From the soft valve of a pool cleaner, water and leaves go up through a fixed tube toward the hose. Measure from the stop inside the valve's outlet, upward.

- Valve: silicone, gripping from 0 to 20 with a 26.4 mm bore; its own passage is 24 mm.
- Clip ring: its rib, 26.1 mm inside and about 1.2 mm high, has its top at 22.95. The ring slides on from the upper end; its four ports pass anything within 29.2 mm and 60° of arc.
- Outer tube: turns round ours from 27.5 to 194. Its bore narrows from 31.8 mm to 29 mm at 171, then widens to 32.8 mm.

The two tubes must stay centred on each other, with 75 mm² open between them everywhere. Flow is 5,000 l/h with twigs as thick as a pencil. The valve pushes the tube up with as much as 55 N, four times a second. Chlorine, no sun; 60,000 a year.

Twigs need a smooth, wide bore, and the gap outside needs a slim tube. At 27 mm outside, the bore can be 24.2 mm at the ends and 22.4 mm in the middle, where two drafted cores meet. Water runs there at 1.39 l/s / 394 mm² = 3.5 m/s. It is injection moulded in PP, and the mould's two halves also form the grooves.

Fourteen grooves, 0.5 mm deep at 2.5 mm pitch, start near the lower end. The rubber bites into the lower ones, and the clip ring's rib sits in the ninth. At least 0.9 mm of wall is left under them.

Four lugs, 2 mm wide and 28.4 mm across, centre the tube at 160 to 169 mm, where the outer bore is nearly at its narrowest. About 84 mm² stays open between them. The tube is 192 mm long and stops 2 mm short of the outer one.

The model, in build123d:

```python
"""Inner tube. z runs up its axis, and the stop in the valve's outlet is at z = 145: take off 145 for the brief's heights."""

import math
from build123d import *

class Curve(tuple):
    """Points that a smooth closed outline runs through."""


INNER_R, INNER_S, INNER_BORE_R = 13.5, (145, 337), (12.1, 11.2)
INNER_GROOVES, INNER_GROOVE_PITCH, INNER_GROOVE, LUG_R, LUG_S = 14, 2.5, (0.5, 1.3), 14.2, (305, 314)
GROOVE_S = [INNER_S[0] + 3 + k * INNER_GROOVE_PITCH for k in range(INNER_GROOVES)]


def outline(corners, grow=0.0):
    """A closed outline through corners (x, y) or (x, y, radius), grown outward by grow."""
    points = [Vector(*c[:2]) for c in corners]
    hand = math.copysign(1, sum(a.cross(b).Z for a, b in zip(points, points[1:] + points[:1])))
    if isinstance(corners, Curve):
        curve, steps = Edge.make_spline(points, periodic=True), 3 * len(points)
        spots = [curve @ (k / steps) + (curve % (k / steps)).cross(Vector(0, 0, hand * grow)) for k in range(steps)]
        return Face(Wire([Edge.make_spline(spots, periodic=True, parameters=list(range(steps + 1)))]))
    turns = []
    for k, corner in enumerate(corners):
        come, go = (points[k] - points[k - 1]).normalized(), (points[(k + 1) % len(points)] - points[k]).normalized()
        angle = math.atan2(come.cross(go).Z, come.dot(go))
        out = (come + go).normalized().cross(Vector(0, 0, hand))
        side = math.copysign(1, angle * hand)
        radius = max(corner[2] + side * grow, 0.2) if len(corner) > 2 else 0
        tip, reach = points[k] + out * (grow / math.cos(angle / 2)), radius * abs(math.tan(angle / 2))
        turns.append((tip - come * reach, tip - out * (side * radius * (1 / math.cos(angle / 2) - 1)), tip + go * reach, radius))
    edges = []
    for (start, crown, end, radius), following in zip(turns, turns[1:] + turns[:1]):
        if radius:
            edges.append(Edge.make_three_point_arc(start, crown, end))
        edges.append(Edge.make_line(end, following[0]))
    return Face(Wire(edges))


def profile(corners):
    """A half section (radius, height) to revolve about z."""
    return Plane.XZ * outline(corners)


def side(corners, y, grow=0.0):
    """An outline seen from the side (x, z), at y."""
    return Pos(0, y, 0) * (Plane.XZ * outline(corners, grow))


low, high = INNER_S
deep, wide = INNER_GROOVE
grooves = [corner for s in GROOVE_S for corner in ((INNER_R, s - wide), (INNER_R - deep, s - wide), (INNER_R - deep, s), (INNER_R, s))]
with BuildPart() as tube:
    revolve(profile(((INNER_BORE_R[0], low), (INNER_R - 0.4, low), (INNER_R, low + 1), *grooves, (INNER_R, high), (INNER_BORE_R[0], high),
                     (INNER_BORE_R[1], (low + high) / 2))), Axis.Z)
    # Lugs centre it in the outer tube, and leave the gap open
    lug = side(((INNER_R - 0.5, LUG_S[0]), (LUG_R, LUG_S[0] + 2), (LUG_R, LUG_S[1] - 2), (INNER_R - 0.5, LUG_S[1])), -1)
    with PolarLocations(0, 4):
        add(Solid.extrude(lug, (0, 2, 0)))

result = tube.part
```
